An M12 nut, 18 mm across flats, pulls with 10.5 kN on an insulating thermoset cup, whose 4 mm floor lies on a steel bar with a 16 mm hole, chamfered to 16.8 mm. The plastic crushes at about 150 MPa. A metal insert moulded into the cup under the nut has to spread this pull; in the mould it is threaded over a core about 13.3 mm thick, and the cup is 32.8 mm across at that height. 4,000 inserts a year.

Without an insert the nut would press on a thin rim of the floor: its chamfered face, 18 mm round, covers only about 33 mm² outside the 16.8 mm hole, so 10,500 / 33 = 320 MPa, more than the plastic stands.

A washer 6 mm thick spreads the pull at about 45° from 18 mm to its full 28 mm. The outside of 28 mm leaves over 2 mm of plastic round it. The 13.5 mm bore slips over the mould's core and centres the washer there, and it clears the M12 bolt.

The load is mild, so S235 is enough. The washer is laser-cut from stock plate, deburred and zinc plated before it goes into the mould.

The part in FreeCAD (millimetres):

```python
"""Load washer. Spreads the nut's pull over the whole floor of the cup."""

import FreeCAD as App
import Part
from FreeCAD import Vector

LOAD_D, LOAD_BORE, LOAD_T = 28, 13.5, 6
outside = LOAD_D
bore = LOAD_BORE
height = LOAD_T

washer = Part.makeCylinder(outside / 2, height)
hole = Part.makeCylinder(bore / 2, height + 2, Vector(0, 0, -1))

result = washer.cut(hole)
Part.show(result)
```
